Design the soft gripping end of a robot's thumb. It must hold small and lightly oiled parts, pressed with 10 N in normal use and up to 24 N when the drive stalls. Yearly need: 2,000.

Positions are along the thumb from its last joint.

- It goes over a hard nylon core that reaches from 6.5 to 28.4 mm. The core is 10.7 mm wide at 12 mm and 10 mm wide at 20 mm. On the gripping side its face lies 2.35 and 1.7 mm below the joint's axis there.
- Four grooves run round the core, 2 mm wide and 0.8 deep, at 9, 16.5, 20.2 and 24.2 mm.
- A metal shell covers the back. The joint with it starts at 5 mm, level with the axis, and climbs over the nose to the back at 22.8 mm.
- The outside continues the shell: 15.9 mm wide at 11 mm and 15 mm at 20 mm.
- It must not peel or creep off when dragged along a surface.

Oil and peeling decide this part. NBR withstands oil and can be glued, so the pad is pressed in NBR and bonded to both core and shell.

Glue alone would be loaded in peel at the rear edge. A solid heel, nearly 2 mm thick, therefore hooks behind the core. Inside, four ribs fill the core's grooves and take the drag along the thumb. The socket is 0.2 mm smaller than the core all round, so the pad sits stretched and tight.

Under the gripping face the rubber is about 1.5 mm thick: soft enough to settle on an object, with the hard core close behind. At the nose it is thicker, as the pad ends at 31.3 mm.

Studs about 1 mm across, the caps of 1.2 mm balls, stand in staggered rows 2.3 mm apart and rise about 0.25 mm. They give small edges something to catch on. A side core forms the socket, and the elastic pad is stripped from it.

The part in CadQuery (millimetres):

```python
"""Thumb pad."""

import math
import cadquery as cq

PX = (1, 0, 0)
DRAFT = 1.5
STUD_D, STUD_PITCH = 1.2, 2.3
PAD_STRETCH, RIB_W, RIB_H = 0.2, 2, 0.8  # a pad is stretched over its core by so much, and square ribs key it from heel to nose
THUMB_STUDS_SUNK = 0.35

ROWS = [(-10, 7.4, -4, 13.9), (-5, 8.1, -4, 13.3), (2, 8.6, -4, 12.2), (11, 8.3, -3.7, 10.2), (20, 7.5, -3.1, 8.3),
        (25.5, 6.6, -2.5, 7.1), (28.8, 5, -1.5, 6), (30.6, 3, 0.3, 4.8), (31.3, 1, 2, 3.6)]
FULL, MID = (2.3, 2.6), 2.8
PAD = [(4.8, -8), (5, 0), (11, 0.2), (17.2, 1.2), (23.4, 8.4), (24, 16), (40, 16), (40, -8)]
SOCKET = [(0, 5.9, -2.7, 6.2), (12, 5.6, -2.35, 6), (20, 5, -1.7, 5.7), (25, 4.2, -0.9, 5.2), (28.4, 2.5, 0.8, 4.2)]
CORE_FROM, RIBS, STUDS = 6.5, (9, 16.5, 20.2, 24.2), (8, 9)


def slope(degrees):
    return math.tan(math.radians(degrees))


def mirrored(half):
    """The corners of a symmetric outline, from those of its right half."""
    return [*half, *[(-x, y) for x, y in reversed(half)]]


def across(points, y0=-15, y1=15):
    """An outline in x and z, extruded along y."""
    return cq.Workplane("XZ", origin=(0, y1, 0)).polyline(points).close().extrude(y1 - y0)


def oval(t, full):
    """A point on a superellipse of unit size."""
    c, s = math.cos(t), math.sin(t)
    k = (abs(c) ** full + abs(s) ** full) ** (-1 / full)
    return c * k, s * k


def digit_point(row, mid, full, t):
    """The point of a row at the angle t from +y; both halves lean in from the widest line by the draft."""
    x, half, low, high = row
    upper = math.sin(t) > 0
    c, s = oval(t, full[0] if upper else full[1])
    rise = s * (high - mid if upper else mid - low)
    return cq.Vector(x, c * (half - abs(rise) * slope(DRAFT)), mid + rise)


def digit_section(row, mid, full):
    def curve(first, last, steps):
        points = [digit_point(row, mid, full, math.radians(first + (last - first) * k / steps)) for k in range(steps + 1)]
        return cq.Edge.makeSpline(points, parameters=list(range(steps + 1)))

    return cq.Wire.assembleEdges([curve(0, 180, 14), curve(180, 360, 14)])


def row_at(rows, x):
    """The row at x, on curves that pass through the given rows and never overshoot them."""
    rates = [[(q - p) / (b[0] - a[0]) for p, q in zip(a, b)] for a, b in zip(rows, rows[1:])]
    slopes = [rates[0], *([2 * p * q / (p + q) if p * q > 0 else 0 for p, q in zip(a, b)] for a, b in zip(rates, rates[1:])), rates[-1]]
    k = next(k for k in range(len(rates)) if x <= rows[k + 1][0])
    h = rows[k + 1][0] - rows[k][0]
    t = (x - rows[k][0]) / h
    return tuple((1 - t) ** 2 * ((1 + 2 * t) * a + t * h * p) + t * t * ((3 - 2 * t) * b + (t - 1) * h * q)
                 for a, b, p, q in zip(rows[k], rows[k + 1], slopes[k], slopes[k + 1]))


def closer(rows, step):
    """The rows with more between them, as a loft through far rows bulges."""
    gaps = [(a[0], b[0] - a[0], math.ceil(max(abs(q - p) for p, q in zip(a, b)) / step)) for a, b in zip(rows, rows[1:])]
    return [*(row_at(rows, x + gap * k / count) for x, gap, count in gaps for k in range(count)), rows[-1]]


def digit(rows, mid, full):
    """A smooth body along x. mid is the height of its widest line."""
    return cq.Workplane(obj=cq.Solid.makeLoft([digit_section(row, mid, full) for row in closer(rows, 2)]))


def pad_room():
    """The side view of the pad, with its rounded corners."""
    return (
        across(PAD)
        .edges(cq.selectors.NearestToPointSelector((11, 0, 0.2))).fillet(10)
        .edges(cq.selectors.NearestToPointSelector((17.2, 0, 1.2))).fillet(8)
    )


def tip_socket(room, less=0):
    """The room for the core in a pad, whose solid heel hooks behind it."""
    def body(inside):
        return digit([(x, half - inside, low + inside, high - inside) for x, half, low, high in SOCKET], MID, (3, 3))

    def groove(x):
        return across([(x + along, MID + up) for along, up in mirrored([(RIB_W / 2 + abs(up) * slope(DRAFT), up) for up in (-7, 0, 7)])])

    heel = across([(CORE_FROM + less + 0.3, -6), (CORE_FROM + less - 0.4, 8), (-5, 8), (-5, -6)]).intersect(room)
    socket, ribbed = body(less), body(RIB_H)
    for x in RIBS:
        socket = socket.cut(groove(x).cut(ribbed))
    return socket.cut(heel)


def stud_places(room, sunk):
    """Staggered rows round the gripping side."""
    first, count = STUDS
    inside = room.solids().val()
    for k in range(count):
        row = row_at(ROWS, first + k * STUD_PITCH)
        way = cq.Edge.makeSpline([digit_point(row, MID, FULL, math.radians(t)) for t in range(180, 361, 10)])
        length = way.Length()
        for step in range(-5, 6):
            share = 0.5 + (step + k % 2 / 2) * STUD_PITCH / length
            if abs(share - 0.5) < 0.5 - 0.7 * STUD_D / length:
                at, inward = way.positionAt(share), cq.Vector(PX).cross(way.tangentAt(share))
                if inside.isInside(cq.Vector(at.x, 0, at.z + 0.7 * STUD_D)):
                    yield cq.Plane(at + inward * sunk, PX, inward)


def pad_body(room, sunk):
    body = digit(ROWS, MID, FULL).intersect(room)
    studs = [cq.Workplane(place).sphere(STUD_D / 2).val() for place in stud_places(room, sunk)]
    return cq.Workplane(obj=body.val().fuse(*studs).clean())


room = pad_room()
result = pad_body(room, THUMB_STUDS_SUNK).cut(tip_socket(room, PAD_STRETCH))
```
